- Closes an oil port in an aluminium gear case; the same plug serves for filling and draining.
- Datum: the port's machined face, 33 mm across.
- Port: a recess 22.2 mm across and 3.2 mm deep, then a G 1/2 thread running through to the inside of the wall, 12.8 mm down.
- Seal: O-ring 17.13 x 2.62 in the recess, to be squeezed by 15 to 25%.
- A gear turns 26.5 mm below the face. Outside, 20 mm is free.
- Gear oil up to 118 °C at 0.4 bar; dust and water spray outside.
- Opened at each oil change with an ordinary spanner.
- Two per gearbox, 6,000 a year.

The O-ring seals in the port's recess and not under the head, so the squeeze does not depend on how hard the fitter pulls. An 18 mm neck inside the 22.2 mm recess leaves 2.1 mm for the 2.62 mm cord, a squeeze of 20% before stretch. The 28 mm collar stops metal to metal on the port's face.

The neck also gives the thread a run-out and keeps the ring between thread and collar. The shank is 11 mm long and ends 15.5 mm from the gear.

The hexagon is 24 mm across flats and 5.5 mm high, and its corners stay within the collar. Free-cutting brass C360 suits turning from bar, with the flats milled afterwards. The shank is hollowed from below by a hole 11 mm across and 6 mm deep. The whole head stands 7.5 mm above the face.

The 20 mm free outside sets the shank's length. The plug is 11 + 7.5 = 18.5 mm long and comes out of its port with 1.5 mm to spare. A 14 mm shank would use the full wall, but the plug would be 21.5 mm long, 1.5 mm too much to be taken out. The 11 mm shank keeps 6.3 mm of full thread, about three and a half turns, which is ample at 0.4 bar.

The model, in CadQuery:

```python
"""Oil plug."""

import math

import cadquery as cq

POINT = 0.18  # length of a 140 degree drill point, in diameters
PORT_D = 20.955
PORT_RECESS_DEPTH = 3.2
PLUG_AF, PLUG_HEX_H, PLUG_COLLAR_D, PLUG_COLLAR_T, PLUG_CHAMFER = 24, 5.5, 28, 2, 1.2
PLUG_NECK_D, PLUG_L, PLUG_HOLLOW_D, PLUG_HOLLOW_L = 18, 11, 11, 6


def turned(points):
    """A half section in the XZ plane, through points (r, z), revolved about Z."""
    return cq.Workplane("XZ").polyline(points).close().revolve(360, (0, 0, 0), (0, 1, 0))


thread, neck, collar, top = PORT_D / 2, PLUG_NECK_D / 2, PLUG_COLLAR_D / 2, PLUG_COLLAR_T + PLUG_HEX_H
plug = turned([(0, -PLUG_L), (neck, -PLUG_L), (thread, -PLUG_L + thread - neck), (thread, -PORT_RECESS_DEPTH), (neck, -PORT_RECESS_DEPTH), (neck, 0),
               (collar, 0), (collar, top - PLUG_CHAMFER), (PLUG_AF / 2, top), (0, top)])

around_hex = (
    cq.Workplane("XY")
    .transformed(offset=(0, 0, PLUG_COLLAR_T), rotate=(0, 0, 30))
    .circle(PLUG_COLLAR_D)
    .polygon(6, PLUG_AF / math.cos(math.radians(30)))
    .extrude(PLUG_HEX_H)
)
hollow = turned([(0, -PLUG_L), (PLUG_HOLLOW_D / 2, -PLUG_L), (PLUG_HOLLOW_D / 2, PLUG_HOLLOW_L - PLUG_L),
                 (0, PLUG_HOLLOW_L - PLUG_L + POINT * PLUG_HOLLOW_D)])

result = plug.cut(around_hex).cut(hollow)
```
